A subsea latch holds a vehicle on two sliding stainless pawls, and each needs a guide on the latch plate. Measure from the lift axis and the plate's top. The pawl is a 60 x 40 mm bar, 110 mm long, that lies on the plate with its tip at 52 mm and draws back 28 mm. Behind it a spring, 38 mm across and 120 mm long, ends at 282 mm against a cylinder's flange. That has two M8 screws, 20 mm up and 44 mm to each side. The plate is stainless too, and has M12 threads at 105 and 240 mm, 44 mm to each side, and a bore of 77 mm radius. Under 33 kN at its tip, the pawl's tail lifts with about 7 kN. Sea water, no grease; 24 a year.

Common stainless steels gall on each other without grease, so this guide is phosphor bronze. It is milled from a block in two set-ups.

The shape is an upturned channel, 200 mm long, that closes over the pawl while the plate forms the floor. It begins at 82 mm, 5 mm outside the plate's bore. There is 0.3 mm of play above the pawl and on each side. The same channel houses the spring. The bronze covers only the pawl's top and sides: its underside slides on the stainless plate, where a pawl of common stainless could gall and jam the latch. So the pawl's designer is asked for a galling-resistant stainless steel, Nitronic 60 (UNS S21800), at the same 60 x 40 x 110 mm, and the channel is drawn to that size.

The roof is 19.7 mm thick because the pawl's tail pushes up on it. Spread over the 60 mm opening, 7 kN bends a 40 mm strip with about 20 MPa. The side walls are 27.7 mm, which leaves about 7 mm of metal on each side of the M12 screws' holes. These run through the full 60 mm height. The rear face has two M8 threads, 16 mm deep, for the cylinder.

The part in CadQuery (millimetres):

```python
"""Pawl guide."""

import cadquery as cq

SIDES = (1, -1)
PITCH = {3: 0.5, 5: 0.8, 6: 1, 8: 1.25, 10: 1.5, 12: 1.75, 16: 2, 20: 2.5}  # ISO 261 coarse
CLEAR = {3: 3.4, 5: 5.5, 6: 6.6, 8: 9, 10: 11, 12: 13.5, 16: 17.5, 20: 22}  # ISO 273 medium

BULLET_NECK = 50
PAWL_W = 60  # the pawl is asked for in Nitronic 60, as it slides on the stainless plate
PAWL_H = 40
PAWL_L = 110
PAWL_X = BULLET_NECK + 2
SPRING_L = 120
GUIDE_X, GUIDE_W, GUIDE_H, GUIDE_PLAY = 82, 116, 60, 0.3
GUIDE_END = PAWL_X + PAWL_L + SPRING_L
GUIDE_BOLTS = [(x, s * 44) for x in (105, 240) for s in SIDES]
LATCH_RAM_BOLTS = [(s * 44, 0) for s in SIDES]


def block(width, height):
    return cq.Workplane("XY", origin=(GUIDE_X, 0, 0)).box(
        GUIDE_END - GUIDE_X, width, height, centered=(False, True, False)
    )


rear = cq.Workplane("YZ", origin=(GUIDE_END, 0, PAWL_H / 2))

guide = (
    block(GUIDE_W, GUIDE_H)
    .cut(block(PAWL_W + 2 * GUIDE_PLAY, PAWL_H + GUIDE_PLAY))
    .copyWorkplane(cq.Workplane("XY"))
    .pushPoints(GUIDE_BOLTS)
    .circle(CLEAR[12] / 2)
    .cutBlind(GUIDE_H)
    .copyWorkplane(rear)
    .pushPoints(LATCH_RAM_BOLTS)
    .circle(8 / 2)
    .cutBlind(-16)
    .copyWorkplane(rear)
    .pushPoints(LATCH_RAM_BOLTS)
    .circle((8 - PITCH[8]) / 2)
    .cutBlind(-(16 + 2 * PITCH[8]))
)

result = guide
```
